One side of a drone's nose camera hangs on this part, which must pass on as little rotor shake as it can, up to about 530 Hz. It sits round a standoff 3.5 mm across between two plates 17 mm apart, and only a silicone ring at each end, 3.5 mm inside and 1.5 mm thick, may touch it. From the standoff's axis, the camera's side face lies 5.7 mm inboard. On that face, at mid-height, an M2 hole 11.6 mm behind the axis is the tilt pivot; a second lies 5 mm behind the pivot with the camera level. The 16 g camera tilts 35 degrees lens-up by hand and must stay where it is set. 500 a year.

The part is a sleeve with a web. The sleeve is 15.8 mm high, 0.6 mm short of each plate, and its 4.3 mm bore leaves 0.4 mm round the standoff. A cone at each end, opening to 6.8 mm, wedges the ring between sleeve, standoff and plate, so that silicone alone carries the camera.

The web is 2 mm thick and lies flat on the camera. It has a 2.3 mm pivot hole and a slot of the same width, curved at 5 mm radius round it, whose ends stop the tilt at 0 and 35 degrees. Both screws clamp the web to the camera and hold the setting by friction.

It is printed in PETG with the sleeve upright, which keeps bore and cones round.

CAD program (CadQuery, mm):

```python
"""Right cheek, drawn with the drone on its back: +y is the nose and +z points down in flight, so the slot tilts the lens up and this cheek flies on the left.

The origin is on the drone's midline, with z = 0 on the inner face of the plate that is uppermost in flight; the standoff's axis stands at NOSE_AT.
"""

import math
import cadquery as cq

PRINT_CLEAR = 2.3
GAP = 17
NOSE_AT = (15.7, 63)
CAMERA_W = 20
CAMERA_Y = 51.4
TILT_MAX = 35
CAMERA_SCREWS = 5
CHEEK_T, CHEEK_BACK, CHEEK_KNEE, SLOT_END = 2, 42.5, 56.5, 0.07
CHEEK_FLOAT, CHEEK_SLEEVE_D, CHEEK_BORE, CHEEK_SEAT_D = 0.6, 8.4, 4.3, 6.8  # a cheek touches the frame only through a silicone ring at each end


def polar(radius, angle):
    """The point at a radius and an angle in degrees."""
    return radius * math.cos(math.radians(angle)), radius * math.sin(math.radians(angle))


inner, outer = CAMERA_W / 2, CAMERA_W / 2 + CHEEK_T
x, y = NOSE_AT
height = GAP - 2 * CHEEK_FLOAT
web = (
    cq.Workplane("XY", origin=(0, 0, CHEEK_FLOAT))
    .polyline([(inner, CHEEK_BACK), (outer, CHEEK_BACK), (outer, CHEEK_KNEE - 1), (x + 1.5, y - 2), (x - 2, y + 1), (inner, CHEEK_KNEE)])
    .close()
    .extrude(height)
    .edges("|Z and <Y")
    .fillet(0.5)
    .edges(
        cq.selectors.NearestToPointSelector((outer, CHEEK_KNEE - 1, GAP / 2))
        + cq.selectors.NearestToPointSelector((inner, CHEEK_KNEE, GAP / 2))
    )
    .fillet(2)
)
sleeve = cq.Workplane("XY", origin=(x, y, CHEEK_FLOAT)).circle(CHEEK_SLEEVE_D / 2).extrude(height)
cheek = (
    web.union(sleeve)
    .faces(">Z")
    .workplane(origin=(x, y, 0))
    .cskHole(CHEEK_BORE, CHEEK_SEAT_D, 90)
    .faces("<Z")
    .workplane(origin=(x, y, 0))
    .cskHole(CHEEK_BORE, CHEEK_SEAT_D, 90)
)

overrun = math.degrees(SLOT_END / CAMERA_SCREWS)
start, middle, end = 180 - TILT_MAX + overrun, 180 - TILT_MAX / 2, 180 - overrun
near, far = CAMERA_SCREWS - PRINT_CLEAR / 2, CAMERA_SCREWS + PRINT_CLEAR / 2
camera = cq.Workplane("YZ", origin=(inner, CAMERA_Y, GAP / 2))
pivot = camera.circle(PRINT_CLEAR / 2).extrude(CHEEK_T)
swing = (
    camera.moveTo(*polar(far, start))
    .threePointArc(polar(far, middle), polar(far, end))
    .tangentArcPoint(polar(near, end), relative=False)
    .threePointArc(polar(near, middle), polar(near, start))
    .tangentArcPoint(polar(far, start), relative=False)
    .close()
    .extrude(CHEEK_T)
)

result = cheek.cut(pivot).cut(swing)
```
